- Front leg of a dining chair, on the right seen from the front, in plain view.
- Datum: the leg's axis at the floor. It leans 1.2° inward and 1° back.
- Two side rungs, 104 and 290 mm up, with 13.9 mm round ends that reach 4 mm past the axis. They run back and 8° inward.
- Front bar, 300 mm up and 34 mm high: shoulder 19.5 mm inward of the axis; tenon 30 × 8 mm for 7 mm, then 14 × 8 mm for 19 mm more, level at the top.
- Front seat rail, 409 mm up and 28 mm high: shoulder 20 mm inward; tenon 26 × 12 × 27 mm, 4 mm ahead of the axis.
- Side seat rail, 412 mm up and 36 mm high: shoulder 20 mm behind; tenon 28 × 14 × 28 mm, 4 mm outward.
- Both seat rail tenons have their inner corner cut off at 45° over the last 11 mm, so that they clear each other inside the leg.
- The woven seat reaches about 436 mm up beside the leg.
- Loads: the 1,300 N sitter; an estimated 37 Nm of bending 355 mm up, below the seat rails.
- 120 a year.

A straight leg full of joints suits turning, with the bores and mortises cut afterwards. It is walnut, 448 mm long.

The wood is thick where something enters. The head is 42 mm square with its corners turned off, and holds both seat rails. The drum and the baluster are about 40 mm across at the rungs, which leaves some 16 mm behind each socket. Between them the leg can be slim: the 21 mm neck under the head sees 37 Nm / 920 mm³ = 40 MPa, against about 100. The 17 mm foot would carry the whole sitter at 6 MPa.

Shoulders can't close on a round surface, so each flat-tenoned member gets its own flat. The front bar's is sunk to 18 mm from the axis. The bar is 14 mm thick, but at the brief's 19.5 mm the flat would be 13 mm wide at mid-height and 7 mm at the bottom, and the shoulder's lower corners would stand about 1 mm open. At 18 mm it is over 16 mm wide even at the bottom. The bar's designer is asked to move each shoulder out 1.5 mm to meet it, and to keep the tenons' lengths. The bar's shallow mortise then stops 3 mm short of the upper rung's socket. The two seat rail mortises run into each other, because both need length in the same head. The front bar's deep mortise passes 4 mm above the upper rung's socket.

A turned button on the head rises to 448 mm, clear of the weave.

The model, in CadQuery:

```python
"""Right leg."""

from math import cos, hypot, radians, sin, tan
import cadquery as cq

REAR_FOOT_X, SPAN = 168, 363  # rear foot from the centre line; foot to foot along a side
FLARE, SPLAY, RAKE = 8, 1, 1.2  # degrees: side in plan, side leaning in, legs leaning toward each other
SOLE = 6  # radius on which each foot stands
LOW_SIDE_Z = 104
HIGH_SIDE_Z = 290
FLUTED_Z = 300
SEAT_RAIL_Z = 409
SIDE_RAIL_Z = 412
END_PLAY = 0.2  # glue line
SOCKET, SPIGOT, PAST = 14, 27, 4  # round tenons: diameter, length, reach past the leg's axis
LEG_TENON = (28, 14, 28)  # flat tenon of the side seat rail: width, thickness, length
FRONT_TENON = (26, 12, 27)
TENON_OUT = 4
POST_SEAT, LEG_SEAT = 22, 20  # flats for their shoulders, from the legs' axes
BAR_HAUNCH, BAR_TENON = (30, 8, 7), (14, 8, 19)  # the second goes on from the first, over the side stretcher's socket
HEAD, HEAD_CORNER, HEAD_Z, LEG_TOP = 42, 23, (392, 434), 448  # square head of the front leg, its corners turned off
FRONT_LEG = [
    (SOLE, 0), (8.5, 2.5), (8.5, 27), (11, 60, 18.5), (12, 62), (10.5, 64), (12, 68, -4),  # peg and ball
    (18, 69), (20, 72, 3), (20, 135), (18.5, 138, 3), (12, 142), (12, 144), (10, 147, -4),  # drum
    (10, 155), (18, 255), (20.5, 300, 450), (20.5, 328), (12.5, 346, 24),  # baluster
    (14.5, 348), (14, 362, -8.5), (20, 367, 8), (19, 373, 5), (20, 374), (20, HEAD_Z[0] - 1),  # neck and bead
    (HEAD_CORNER, HEAD_Z[0]), (HEAD_CORNER, HEAD_Z[1] - 1), (17, HEAD_Z[1]),  # head
    (17, 436), (17, 441, 2.6), (9, 445, 20), (4, LEG_TOP, 7)]  # button
SCRIBE = 1  # width of the lines scribed round the turnings
LEG_SCRIBES = [(20, 133), (20.5, 319), (20.5, 322)]
BAR_HEIGHT = 34
BAR_SEAT = 18  # its flat on the leg, from the axis: deep enough to be wider than the bar is thick
SIDE_RAIL_THICK = 36
SEAT_RAIL_THICK = 28


def turn(axis, angle):
    return cq.Location((0, 0, 0), axis, angle)


def position(frame, point):
    return (frame * cq.Location(point)).toTuple()[0]


LIFT = SOLE * sin(radians(hypot(SPLAY, RAKE)))
SIDE_FRAME = cq.Location((REAR_FOOT_X, 0, LIFT)) * turn((0, 0, 1), FLARE) * turn((0, 1, 0), -SPLAY)
FRONT_AT = SIDE_FRAME * cq.Location((0, -SPAN, 0)) * turn((1, 0, 0), -RAKE) * turn((0, 0, 1), -FLARE)


def along(height, rear=PAST, front=PAST):
    """Place and length of a member of a side frame, which ends so far past the legs' axes: z runs forward along it, x outward."""
    middle = position(SIDE_FRAME, (0, (rear - SPAN - front) / 2, height))
    flare = radians(FLARE)
    outward, forward = (cos(flare), sin(flare), 0), (sin(flare), -cos(flare), 0)
    length = round(SPAN - 2 * height * tan(radians(RAKE)) + rear + front)
    return cq.Plane(middle, outward, forward), length


def across(height, past):
    """Place and length of a member from side to side: z runs to the right along it, x outward."""
    x, y, z = position(FRONT_AT, (0, 0, height))
    return cq.Plane((0, y, z), (0, -1, 0), (1, 0, 0)), round(2 * (x + past))


def socket(member):
    """The floor of the socket for the front end of a member, in the frame of the leg."""
    plane, length = member
    return FRONT_AT.inverse * plane.location * cq.Location((0, 0, length / 2 + END_PLAY))


def shoulder(member):
    """The shoulder at the leg's end of a seat rail, in the frame of the leg."""
    plane, length = member
    joint = cq.Plane((TENON_OUT, 0, length / 2), (0, 1, 0), (0, 0, 1))
    return FRONT_AT.inverse * plane.location * joint.location


LOW_SIDE, HIGH_SIDE = along(LOW_SIDE_Z), along(HIGH_SIDE_Z)
SIDE_RAIL = along(SIDE_RAIL_Z, -POST_SEAT, -LEG_SEAT)
FRONT_RAIL = across(SEAT_RAIL_Z, -LEG_SEAT)
BAR_END = position(FRONT_AT, (0, 0, FLUTED_Z))
BAR = cq.Plane((0, BAR_END[1], BAR_END[2]), (1, 0, 0), (0, -1, 0))
BAR_HALF = round(2 * (BAR_END[0] - BAR_SEAT)) / 2  # to half a millimetre
BAR_JOINT = cq.Plane((BAR_HALF, 0, 0), (0, 1, 0), (1, 0, 0)).location
BAR_STEP = cq.Location((BAR_HAUNCH[2], (BAR_HAUNCH[0] - BAR_TENON[0]) / 2, 0))
LEG_BAR = [
    (FRONT_AT.inverse * BAR.location * BAR_JOINT, BAR_HAUNCH),
    (FRONT_AT.inverse * BAR.location * BAR_STEP * BAR_JOINT, BAR_TENON)]
LEG_SIDE, LEG_FRONT = (shoulder(SIDE_RAIL), LEG_TENON), (shoulder(FRONT_RAIL), FRONT_TENON)
LEG_FLATS = [(LEG_BAR[0][0], BAR_HEIGHT), (LEG_FRONT[0], SEAT_RAIL_THICK), (LEG_SIDE[0], SIDE_RAIL_THICK)]
LEG_SOCKETS = [socket(member) for member in (LOW_SIDE, HIGH_SIDE)]


def mortise(joint, size):
    """A round-ended mortise, sunk from the shoulder of its tenon."""
    width, thick, length = size
    return cq.Workplane(cq.Plane(joint)).slot2D(width, thick).extrude(length + END_PLAY)


def profile(points):
    """The half section of a turning."""
    section = cq.Workplane("XZ").moveTo(*points[0])
    for end in points[1:]:
        if len(end) == 3:
            section = section.radiusArc(end[:2], -end[2])
        else:
            section = section.lineTo(*end)
    return section.lineTo(0, points[-1][1]).lineTo(0, points[0][1]).close()


def turning(points, scribes):
    body = profile(points).revolve(360, (0, 0, 0), (0, 1, 0))
    for place in scribes:
        body = body.cut(
            cq.Workplane("XZ").moveTo(*place).circle(SCRIBE / 2).revolve(360, (0, 0, 0), (0, 1, 0)))
    return body


def make_right_leg():
    leg = turning(FRONT_LEG, LEG_SCRIBES).intersect(cq.Workplane("XY").box(HEAD, HEAD, 3 * LEG_TOP))
    for floor in LEG_SOCKETS:
        leg = leg.cut(cq.Workplane(cq.Plane(floor)).circle(SOCKET / 2).extrude(-(SPIGOT + 3)))
    for joint, height in LEG_FLATS:  # flats for the shoulders
        leg = leg.cut(cq.Workplane(cq.Plane(joint)).rect(height + 2 * END_PLAY, HEAD).extrude(-LEG_SEAT))
    for joint, size in (*LEG_BAR, LEG_FRONT, LEG_SIDE):
        leg = leg.cut(mortise(joint, size))
    return leg


result = make_right_leg()
```
